- Robot elbow: carries joint 3's drive and the forearm. 400 a year.
- Origin on joint 3's axis, in mm: x forward, y sideways, z up.
- Reducer, from −y: seat y −43, pilot 108, flange 133, 16 M5 on 121. Peak 610 N m.
- Motor, 80 square, from +y: face y 8, pilot 70, four M6 on 90, shaft seal 47 × 7.
- Lower arm's face: y −70. Its stop lug, 10 wide and 36° long on radius 75, reaches y −48; its middle swings 198°, from 93° to 291° clockwise from upright, seen from −y. Crush blocks of 20° and 2 mm pads end its arc. 80 J.
- Forearm's gear case: face x 168. M6 at y −58, 59, 94 and z 68, 170. Dowels 6 at (−46, 60), (96, 154).
- Conduit plate: y −72, centre x 139, z 113, M4 at 42 × 50, opening 35.
- Top cover: slopes up 21° from x −83, z 88. M4 at 7 and 257 along it, y −46 and 78.
- Side cover: y 105, four M4 on 170.
- Grease nipple M10 × 1, rear.
- User's holes, lower arm's side: M5 on radius 94, four at y −68 and three, plugged by screws, at y −70.

Two drives at right angles and a hollow for motors and cables make this a casting. At 400 a year I sand-cast it in A356 and mill it from both sides, the front and the sloping seam.

The reducer and the motor face each other across a wall 14 mm thick, which also seats the shaft seal. The reducer's side is set up on a bore cut from the motor's side, so both run in line.

Round the lower arm's side the body widens from radius 92 to 101 mm. The stop's arc is 22 mm deep and reaches radius 82.5 mm, so 18.5 mm of metal stands outside most of its depth to take the crash, and 9.5 mm at its floor. At the arc's two ends, where the crush blocks sit, the hollow lies behind it and leaves only 6.8 mm at the floor.

The skin is 9 mm round the outline. The front is 16 mm, enough for blind M6 threads with 11 mm of full depth. A 152 mm opening on the far side lets the motor in, and the open top gives hands room for the plugs.

CAD program (CadQuery, mm):

```python
"""Elbow housing."""

import math
import cadquery as cq

ELBOW_RISE = 120  # J3 to the forearm's axis
J3_RANGE = (-111, 87)
OVERRUN = 1  # degrees from the ends of J2's and J3's ranges to their buffers
PITCH = {4: 0.7, 5: 0.8, 6: 1}
LEAD_IN = 0.5
DOWEL_PRESS = 0.02
NOTCH_W = 4
STOP_CORNER = 7.5
BUFFER_T = 2

# A lug on the lower arm's hub runs in an arc, with blocks of soft aluminium and a polyurethane pad in each end. Lug and block are lengths in degrees.
STOP_R, STOP_DEPTH, STOP_LUG, STOP_BLOCK = 75, 22, 36, 20
# AC servo motor 750 W 400 V, 80 frame
MOTOR_FRAME, MOTOR_PILOT, MOTOR_PILOT_L, MOTOR_PCD, MOTOR_M = 80, 70, 3, 90, 6
# cycloidal reducer size 25, 121 to 1
REDUCER_FLANGE_D, REDUCER_PILOT_D, REDUCER_PILOT_L, REDUCER_CARRIER_D = 133, 108, 25, 96
REDUCER_PCD, REDUCER_N, REDUCER_M = 121, 16, 5
J4_MODULE, J4_GEAR_TEETH, J4_PINION_TEETH = 1, 54, 46
INPUT_SEAL = (30, 47, 7)
CONDUIT_PLATE = (56, 64, 4)
CONDUIT_SCREWS = (42, 50)
CONDUIT_M = 32
ELBOW_NEAR, ELBOW_FAR, ELBOW_R, ELBOW_FLANGE_R, ELBOW_FLANGE_T = -68, 105, 92, 101, 16
ELBOW_REAR, ELBOW_FRONT, ELBOW_CHIN = -83, 168, 54
SEAM_REAR_Z, SEAM_ANGLE = 88, 21
ELBOW_RING_R, ELBOW_HOLES, ELBOW_PLUGS = 94, (0, -30, -90, -120), (60, -60, -150)
ELBOW_WALL, ELBOW_FRONT_WALL, ELBOW_RIM, ELBOW_HATCH_D = 7, 16, 16, 152
J3_SEAT_Y, J3_MOTOR_Y, J3_GREASE_Y = -43, 8, -10
ELBOW_PORT, ELBOW_PAD_Y = (139, 113), -72
TOP_COVER_L = 264
TOP_SCREWS = ((7, 257), (-46, 78))
SIDE_COVER_PCD = 170
CASE_REAR, CASE_LOBE_R, CASE_COLLAR, J4_PLATE_T = 140, 42, (154, 52), 8
CASE_BOLTS, CASE_DOWELS = [(y, z) for y in (-58, 59, 94) for z in (-52, 50)], [(-46, -60), (96, 34)]


def near(y, x=0, z=0):
    """Looks toward -y; its sketches are drawn in x and z."""
    return cq.Plane((x, y, z), (1, 0, 0), (0, -1, 0))


def far(y, x=0, z=0):
    return cq.Plane((x, y, z), (1, 0, 0), (0, 1, 0))


def front(x, y=0, z=0):
    """Looks toward +x; its sketches are drawn in y and z."""
    return cq.Plane((x, y, z), (0, 1, 0), (1, 0, 0))


def rear(x, y=0, z=0):
    return cq.Plane((x, y, z), (0, 1, 0), (-1, 0, 0))


def polar(r, angle):
    return r * math.cos(math.radians(angle)), r * math.sin(math.radians(angle))


def ring(pcd, n, start=0):
    return [polar(pcd / 2, start + 360 * k / n) for k in range(n)]


def corners(w, h):
    return [(a * w / 2, b * h / 2) for a, b in ((1, 1), (-1, 1), (-1, -1), (1, -1))]


def oblong(x0, x1, y0, y1, r):
    return [(x0, y0, r), (x1, y0, r), (x1, y1, r), (x0, y1, r)]


def rounded(points, plane):
    """An outline on a plane, within corners (x, y) or (x, y, radius)."""
    ends = []
    for before, here, after in zip(points[-1:] + points[:-1], points, points[1:] + points[:1]):
        p = cq.Vector(*here[:2])
        if len(here) < 3:
            ends.append((p, None, p))
            continue
        a, b = (cq.Vector(*before[:2]) - p).normalized(), (cq.Vector(*after[:2]) - p).normalized()
        half = a.getAngle(b) / 2
        leg = here[2] / math.tan(half)
        ends.append((p + a * leg, p + (a + b).normalized() * (here[2] / math.sin(half) - here[2]), p + b * leg))
    last = ends[-1][2]
    outline = cq.Workplane(plane).moveTo(last.x, last.y)
    for start, middle, end in ends:
        if (start - last).Length > 1e-6:
            outline = outline.lineTo(start.x, start.y)
        if middle is not None:
            outline = outline.threePointArc((middle.x, middle.y), (end.x, end.y))
        last = end
    return outline.close()


def inset(points, by):
    """The corners of the same outline, drawn further in."""
    turn = math.copysign(1, sum(a[0] * b[1] - a[1] * b[0] for a, b in zip(points, points[1:] + points[:1])))
    moved = []
    for before, here, after in zip(points[-1:] + points[:-1], points, points[1:] + points[:1]):
        p = cq.Vector(*here[:2])
        a, b = (p - cq.Vector(*before[:2])).normalized(), (cq.Vector(*after[:2]) - p).normalized()
        p = p + cq.Vector(-a.y - b.y, a.x + b.x) * (turn * by / (1 + a.dot(b)))
        moved.append((p.x, p.y, *[max(r - math.copysign(1, turn * a.cross(b).z) * by, 1.5) for r in here[2:]]))
    return moved


def turned(section, plane):
    """A section of (radius, height) or (radius, height, corner radius), turned about a plane's normal."""
    return rounded(section, cq.Plane(plane.origin, plane.xDir, plane.yDir * -1)).revolve(360, (0, 0, 0), (0, 1, 0))


def rod(plane, d, length):
    return cq.Workplane(plane).circle(d / 2).extrude(length)


def bore(face, d, depth, seat=False):
    """A round recess at the origin of a plane that looks out of the metal. A seat is H7 and has a lead-in."""
    r, c = d / 2, LEAD_IN
    mouth = [(r, -c), (r + c, 0)] if seat else [(r, 0)]
    return turned([(0, 0), (0, -depth), (r, -depth), *mouth], face)


def notch(face, length, depth):
    """A zero mark or a weep slot. It starts at the origin of a plane that looks out of the metal, and runs out over an edge along the plane's x."""
    return cq.Workplane(face).center(length / 2, 0).slot2D(length + NOTCH_W, NOTCH_W).extrude(-depth)


def holes(face, spots, d, depth, drill_d, drill_depth, point=140):
    """Like holes. depth is that of the full diameter."""
    r, core = d / 2, drill_d / 2
    tip = drill_depth + core / math.tan(math.radians(point / 2))
    tool = turned([(0, 0), (r, 0), (r, -depth), (core, -depth), (core, -drill_depth), (0, -tip)], cq.Plane.XY()).val()
    return cq.Workplane(face).pushPoints(spots).eachpoint(lambda spot: tool.moved(spot), True)


def tapped(face, spots, m, depth):
    return holes(face, spots, m, depth, m - PITCH[m], depth + 3 * PITCH[m])


def pinned(face, spots, d, depth):
    """Reamed small, to grip a dowel."""
    return holes(face, spots, d - DOWEL_PRESS, depth, d - 0.2, depth + 1)


def stop_ends(first, last):
    """Where the arc ends, for a lug whose middle goes from first to last."""
    beyond = OVERRUN + STOP_LUG / 2 + math.degrees(BUFFER_T / STOP_R) + STOP_BLOCK
    return first - beyond, last + beyond


def stop_arc(face, first, last):
    """Part of a ring, between two angles from upright. It opens inward, to the reducer's recess."""
    inner, outer = STOP_R - STOP_CORNER - 6, STOP_R + STOP_CORNER
    start, middle, end = 90 - first, 90 - (first + last) / 2, 90 - last
    return (
        cq.Workplane(face)
        .moveTo(*polar(inner, start))
        .threePointArc(polar(inner, middle), polar(inner, end))
        .lineTo(*polar(outer, end))
        .threePointArc(polar(outer, middle), polar(outer, start))
        .close()
        .extrude(-STOP_DEPTH)
        .edges("|Y")
        .fillet(STOP_CORNER)
    )


J4_OFFSET = J4_MODULE * (J4_GEAR_TEETH + J4_PINION_TEETH) / 2
SLOPE = math.radians(SEAM_ANGLE)
SEAM = cq.Plane((ELBOW_REAR, 0, SEAM_REAR_Z), (math.cos(SLOPE), 0, math.sin(SLOPE)), (-math.sin(SLOPE), 0, math.cos(SLOPE)))
ELBOW_TOP = SEAM_REAR_Z + (ELBOW_FRONT - ELBOW_REAR) * math.tan(SLOPE)
ELBOW_SIDE = [(ELBOW_REAR, ELBOW_TOP + 20, 15), (ELBOW_REAR, ELBOW_R * math.tan(math.radians(30)), 40), (-ELBOW_R, 18, 40), (-ELBOW_R, -ELBOW_R, ELBOW_R), (ELBOW_R, -ELBOW_R, ELBOW_R),
              (ELBOW_R, ELBOW_CHIN, 22), (ELBOW_FRONT + 20, ELBOW_CHIN, 15), (ELBOW_FRONT + 20, ELBOW_TOP + 20, 15)]  # before the seam and the front cut it
ELBOW_FACE = front(ELBOW_FRONT, 0, ELBOW_RISE)
ELBOW_PAD = near(ELBOW_PAD_Y, *ELBOW_PORT)
TOP_SPOTS = [(s, y) for s in TOP_SCREWS[0] for y in TOP_SCREWS[1]]
PLUG_SPOTS = [polar(ELBOW_RING_R, 90 - a) for a in ELBOW_PLUGS]
PLUG_Y = ELBOW_NEAR - 2
SIDE_SPOTS = ring(SIDE_COVER_PCD, 4, 45)
J3_WALL = 14
J3_ARC = stop_ends(180 - J3_RANGE[1] + OVERRUN, 180 - J3_RANGE[0])  # folded, the fork is so near the shoulder that there is no overrun


def trimmed(body, below, x):
    """Cuts off what lies above the seam, or a plane below it, and what lies in front of x."""
    above = cq.Workplane(SEAM).workplane(offset=-below).rect(700, 400).extrude(300)
    ahead = cq.Workplane(front(x)).rect(1000, 1000).extrude(100)
    return body.cut(above).cut(ahead)


def elbow_room():
    room = (
        rounded(inset(ELBOW_SIDE, ELBOW_WALL + 2), near(ELBOW_FAR - 9))
        .extrude(ELBOW_FAR - 9 - ELBOW_NEAR - ELBOW_WALL)
        .faces("<Y").edges().fillet(4)
        .faces(">Y").edges().fillet(4)
    )
    room = trimmed(room, 13, ELBOW_FRONT - ELBOW_FRONT_WALL)
    room = room.cut(turned([(0, ELBOW_NEAR), (ELBOW_FLANGE_R, ELBOW_NEAR), (ELBOW_FLANGE_R, ELBOW_NEAR + ELBOW_FLANGE_T, 3), (ELBOW_R - 3, ELBOW_NEAR + ELBOW_FLANGE_T + 4, 5), (ELBOW_R - 3, -24, 5),
                            (66, -24, 5), (64, 0, 4), (56, 2), (56, J3_MOTOR_Y), (0, J3_MOTOR_Y)], far(0)))
    room = room.cut(rod(rear(0, J3_GREASE_Y), 24, ELBOW_R))  # carries the grease way
    for u, v in SIDE_SPOTS:
        room = room.cut(rod(near(ELBOW_FAR, u, v), 15, 17))
    return room


def elbow_casting():
    w, h, _ = CONDUIT_PLATE
    x, z = ELBOW_PORT
    elbow = rounded(ELBOW_SIDE, near(ELBOW_FAR)).extrude(ELBOW_FAR - ELBOW_NEAR).faces("<Y").edges().fillet(5)
    elbow = elbow.union(turned([(0, ELBOW_NEAR), (ELBOW_FLANGE_R, ELBOW_NEAR, 3), (ELBOW_FLANGE_R, ELBOW_NEAR + ELBOW_FLANGE_T, 3), (ELBOW_R - 12, ELBOW_NEAR + ELBOW_FLANGE_T + 8),
                                (0, ELBOW_NEAR + ELBOW_FLANGE_T + 8)], far(0)))
    for u, v in PLUG_SPOTS:
        elbow = elbow.union(rod(far(PLUG_Y, u, v), 18, ELBOW_FLANGE_T + 1))
    elbow = elbow.union(rounded(oblong(-w / 2, w / 2, -h / 2, h / 2, 6), ELBOW_PAD).extrude(-8))
    pad_foot = cq.selectors.BoxSelector(
        (x - w / 2 - 1, ELBOW_NEAR - 1, z - h / 2 - 1), (x + w / 2 + 1, ELBOW_NEAR + 1, z + h / 2 + 1), boundingbox=True
    )
    elbow = elbow.edges(pad_foot).fillet(2)
    elbow = elbow.union(rod(front(-ELBOW_R - 3, J3_GREASE_Y), 20, 8))
    elbow = trimmed(elbow, 0, ELBOW_FRONT)
    elbow = elbow.cut(elbow_room())
    elbow = elbow.cut(rounded(oblong(ELBOW_RIM + 8, TOP_COVER_L - ELBOW_RIM - 14, ELBOW_NEAR + ELBOW_RIM - 4, ELBOW_FAR - ELBOW_RIM + 2, 12), SEAM).extrude(-14))
    elbow = elbow.cut(rod(near(ELBOW_FAR), ELBOW_HATCH_D, 10))
    # two rounds, on the forearm's axis and on the J4 motor's, and what lies between them
    lobe_d = 2 * (CASE_LOBE_R + 2)
    elbow = elbow.cut(rod(ELBOW_FACE, 2 * (CASE_COLLAR[1] + 2), -ELBOW_FRONT_WALL - 1))
    return elbow.cut(
        cq.Workplane(ELBOW_FACE)
        .center(J4_OFFSET / 2, 0)
        .slot2D(J4_OFFSET + lobe_d, lobe_d)
        .extrude(CASE_REAR - J4_PLATE_T - 8 - ELBOW_FRONT)
    )


# Recess, pilot, grease room and threads for the cycloidal reducer's case
floor = J3_SEAT_Y + REDUCER_PILOT_L + 1
reducer_seat = [
    bore(near(ELBOW_NEAR), REDUCER_FLANGE_D + 2, J3_SEAT_Y - ELBOW_NEAR),
    bore(near(J3_SEAT_Y), REDUCER_PILOT_D, REDUCER_PILOT_L + 1, seat=True),
    bore(near(floor), REDUCER_CARRIER_D - 20, J3_MOTOR_Y - J3_WALL - floor),
    tapped(near(J3_SEAT_Y), ring(REDUCER_PCD, REDUCER_N, 180 / REDUCER_N), REDUCER_M, 2 * REDUCER_M + 3),
]

# Pilot, seal seat and threads for a motor that drives through a lip seal.
# What passes the seal runs off by a slot under the motor's flange.
pilot, seal = MOTOR_PILOT_L + 0.5, INPUT_SEAL[2] + 0.5
weep = cq.Plane((0, J3_MOTOR_Y, -(MOTOR_PILOT / 2 - 2)), (0, 0, -1), (0, 1, 0))
motor_seat = [
    bore(far(J3_MOTOR_Y), MOTOR_PILOT, pilot, seat=True),
    bore(far(J3_MOTOR_Y - pilot), INPUT_SEAL[1], seal, seat=True),
    bore(far(J3_MOTOR_Y - pilot - seal), INPUT_SEAL[1] - 8, J3_WALL - pilot - seal),  # input gear's way
    tapped(far(J3_MOTOR_Y), ring(MOTOR_PCD, 4, 45), MOTOR_M, 1.5 * MOTOR_M + 3),
    notch(weep, (MOTOR_FRAME - MOTOR_PILOT) / 2 + 8, pilot),
]

ELBOW_CUTS = {
    "near": [
        *reducer_seat,
        stop_arc(near(ELBOW_NEAR), *J3_ARC),
        notch(near(ELBOW_NEAR, STOP_R), 30, 2),  # J3 zero
        bore(ELBOW_PAD, CONDUIT_M + 3, 14),  # conduit's way
        tapped(ELBOW_PAD, corners(*CONDUIT_SCREWS), 4, 8),  # conduit plate
        tapped(near(ELBOW_NEAR), [polar(ELBOW_RING_R, 90 - a) for a in ELBOW_HOLES], 5, 8),  # user's holes
        tapped(near(PLUG_Y), PLUG_SPOTS, 5, 10),  # plugs
    ],
    "far": [*motor_seat, tapped(far(ELBOW_FAR), SIDE_SPOTS, 4, 9)],  # side cover
    "front": [tapped(ELBOW_FACE, CASE_BOLTS, 6, 11), pinned(ELBOW_FACE, CASE_DOWELS, 6, 9)],  # gear case and its dowels
    "seam": [tapped(SEAM, TOP_SPOTS, 4, 8)],  # top cover
    "jig": [  # J3 grease, M10 x 1
        rod(front(-ELBOW_R - 3, J3_GREASE_Y), 10, 10),
        rod(front(-ELBOW_R - 3, J3_GREASE_Y), 9, ELBOW_R + 3 - 34),
    ],
}

elbow = elbow_casting()
for side in ELBOW_CUTS.values():
    for feature in side:
        elbow = elbow.cut(feature)

result = elbow
```
